Two of the eight sides of a drone's hub need a wall that also carries a small electronic unit, at least 28 x 32 mm and 14 g at most, taped outside over its middle, with a lead whose 8.75 x 4.15 mm plug must pass through from within. The wall stands between two plates, 2 mm thick with inner faces 55 mm apart, each with two slots 1.8 mm wide and 12.3 mm long between their round ends, centred 22 mm either side of the middle, and between two forks 90 mm apart; a 6 mm standoff rises behind the middle, its axis 7.5 mm from the wall's inner face. It bears no flight load, sees dry outdoor weather, and 300 are needed a year.

Nothing loads this wall but the taped unit, so 1.5 mm aluminium sheet is enough, and it slides into the 1.8 mm slots. It is laser-cut flat and held by its own tabs, without screws.

The body is 89 x 54.7 mm, which leaves 0.5 mm to each fork and 0.3 mm in height. Two tabs top and bottom, 12 mm wide, are 1.8 mm high, so they never stand proud of the 2 mm plates. Round reliefs of 1.1 mm radius at the tabs' roots let the shoulders sit flat on the plates.

The plug's diagonal is 9.7 mm, so the port is 11 mm. I set it 7 mm off the middle: a central hole would face the standoff, only 4.5 mm behind the panel. There it still lies wholly under a unit 28 mm wide.

The model, in FreeCAD:

```python
"""Port panel."""

import FreeCAD as App
import Part
from FreeCAD import Vector

PLATE_T = 2
HUB_FLOOR, HUB_ROOF = -33, 22       # the plates' inner faces
HUB_GAP = HUB_ROOF - HUB_FLOOR
PANEL_W = 89
PANEL_T = 1.5
PANEL_H = HUB_GAP - 0.3
TAB_W = 12
TAB_AT = 22
TAB_H = PLATE_T - 0.2
TAB_RELIEF = 1.1
PANEL_PORT_D, PANEL_PORT_X = 11, -7                     # passes a JST GH plug


def panel_outline():
    edges = []
    w, h = PANEL_W / 2, PANEL_H / 2
    # one side edge and one tabbed edge, then the same turned half round
    for s in (1, -1):
        start = Vector(s * w, -s * h, 0)
        end = Vector(s * w, s * h, 0)
        edges.append(Part.LineSegment(start, end).toShape())
        for x in (TAB_AT, -TAB_AT):
            right, left = x + TAB_W / 2, x - TAB_W / 2
            a = Vector(s * (right + 2 * TAB_RELIEF), s * h, 0)
            b = Vector(s * right, s * h, 0)
            c = Vector(s * right, s * (h + TAB_H), 0)
            d = Vector(s * left, s * (h + TAB_H), 0)
            e = Vector(s * left, s * h, 0)
            f = Vector(s * (left - 2 * TAB_RELIEF), s * h, 0)
            # reliefs at the tabs' roots let the shoulders seat on the plates
            relief_1 = Vector(s * (right + TAB_RELIEF), s * (h - TAB_RELIEF), 0)
            relief_2 = Vector(s * (left - TAB_RELIEF), s * (h - TAB_RELIEF), 0)
            edges += [
                Part.LineSegment(end, a).toShape(),
                Part.Arc(a, relief_1, b).toShape(),
                Part.LineSegment(b, c).toShape(),
                Part.LineSegment(c, d).toShape(),
                Part.LineSegment(d, e).toShape(),
                Part.Arc(e, relief_2, f).toShape(),
            ]
            end = f
        edges.append(Part.LineSegment(end, Vector(-s * w, s * h, 0)).toShape())
    return Part.Face(Part.Wire(edges))


panel = panel_outline().extrude(Vector(0, 0, PANEL_T))
port = Part.makeCylinder(PANEL_PORT_D / 2, PANEL_T + 2, Vector(PANEL_PORT_X, 0, -1))

result = panel.cut(port)
Part.show(result)
```
